A 12.5 kg drone battery is pulled up out of its bay and carried by one gloved hand, many times a day. The handle for it stands on the flat top of the battery's lid, 3 mm thick, which is drilled for 4.2 x 16 mm tapping screws from inside at x = ±70 mm from the lid's middle; a power button 14 mm across at y = 50 must stay within reach. Reckon with a jerk of three times the weight, about 370 N, with sun and spray, and with 30,000 handles a year.

A gloved hand sets the opening: about 118 mm wide and 37 mm high. Round it goes a plain arch, 53 mm high and 22 mm thick, which stays well clear of the button. Square edges would press into the fingers under 12.5 kg, so I round the outer edges of arch and opening by 1.5 mm on both sides.

A solid bar of 16 x 22 mm would sink and cool slowly. I hollow the arch from both sides, which leaves 3 mm edges and a 3 mm web, an I-section of 727 mm³ with its corners rounded. With 370 N in the middle of a 140 mm span, stress is 370 x 140 / 4 / 727 = 18 MPa, low for PA6-GF30.

It is moulded lying on its side, so both hollows and the opening come straight out of the two mould halves. Only the feet need a slide, for the screw holes. Each foot has an 8 mm boss with a 3.4 mm hole, 15 mm deep. The screws come up through the lid and bite 13 mm, so no screw head is exposed to the weather. But spray can creep under bare flat feet and down past the screws into the battery, so each foot is set on a bead of sealant round its screw hole, laid just before the screws are driven. A new handle needs a new bead.

CAD program (CadQuery, mm):

```python
"""Battery handle."""

import math
import cadquery as cq

BOTH = (1, -1)
DRAFT = 1


def tan(degrees):
    return math.tan(math.radians(degrees))


def section(outline, y, inset, flat_foot):
    """A symmetrical arch across Y, its top corners rounded, its sides moved in by inset."""
    (foot_x, foot_z), (top_x, top_z), r = outline
    lean = math.atan2(foot_x - top_x, top_z - foot_z)
    low, high = foot_z + (0 if flat_foot else inset), top_z - inset

    def side_x(z):
        return foot_x - (z - foot_z) * math.tan(lean) - inset / math.cos(lean)

    r -= inset
    t = r * math.tan((math.pi / 2 - lean) / 2)  # from the corner to the ends of its arc
    arc_x, arc_z = side_x(high) + t * math.sin(lean), high - t * math.cos(lean)
    flat_x = side_x(high) - t
    return (
        cq.Workplane("XZ", origin=(0, y, 0))
        .moveTo(side_x(low), low)
        .lineTo(arc_x, arc_z)
        .tangentArcPoint((flat_x, high), relative=False)
        .lineTo(-flat_x, high)
        .tangentArcPoint((-arc_x, arc_z), relative=False)
        .lineTo(-side_x(low), low)
        .close()
        .val()
    )


def block(outline, start, end, draft, inset=0, flat_foot=False):
    """An arch drawn from start to end along Y, leaning in by the draft."""
    far = inset + abs(end - start) * tan(draft)
    wires = [section(outline, y, i, flat_foot) for y, i in ((start, inset), (end, far))]
    return cq.Workplane(obj=cq.Solid.makeLoft(wires, True))


HANDLE_X = 70
# foot, top corner and its radius
HANDLE_ARCH = ((HANDLE_X + 13, 0), (HANDLE_X + 9, 53), 14)
HANDLE_OPENING = ((59, -9), (58, 37), 10)  # for a gloved hand
HANDLE_HALF = 11

handle = block(HANDLE_ARCH, 0, HANDLE_HALF, DRAFT, flat_foot=True).union(
    block(HANDLE_ARCH, 0, -HANDLE_HALF, DRAFT, flat_foot=True)
)
for side in BOTH:
    handle = handle.cut(block(HANDLE_OPENING, 0, side * HANDLE_HALF, -DRAFT))

# for the fingers; the feet stay flat
handle = (
    handle.edges()
    .filter(lambda e: abs(e.Center().y) > HANDLE_HALF - 1 and e.Center().z > 1)
    .fillet(1.5)
)

for side in BOTH:
    hollow = (
        block(HANDLE_ARCH, side * HANDLE_HALF, side * 1.5, DRAFT, inset=3)
        .cut(block(HANDLE_OPENING, side * HANDLE_HALF, 0, -DRAFT, inset=-3))
        .edges()
        .filter(lambda e: abs(e.Center().y) < HANDLE_HALF - 1)
        .fillet(1.5)
    )
    handle = handle.cut(hollow)

for side in BOTH:
    foot = (side * HANDLE_X, 0, 0)
    # each foot stands on a bead of sealant that is not drawn
    handle = handle.union(cq.Workplane("XY", origin=foot).circle(8 / 2).extrude(17))
    handle = handle.cut(
        cq.Workplane(obj=cq.Solid.makeCone(3.4 / 2, 3.4 / 2 - 15 * tan(0.55), 15, cq.Vector(*foot)))
    )

result = handle
```
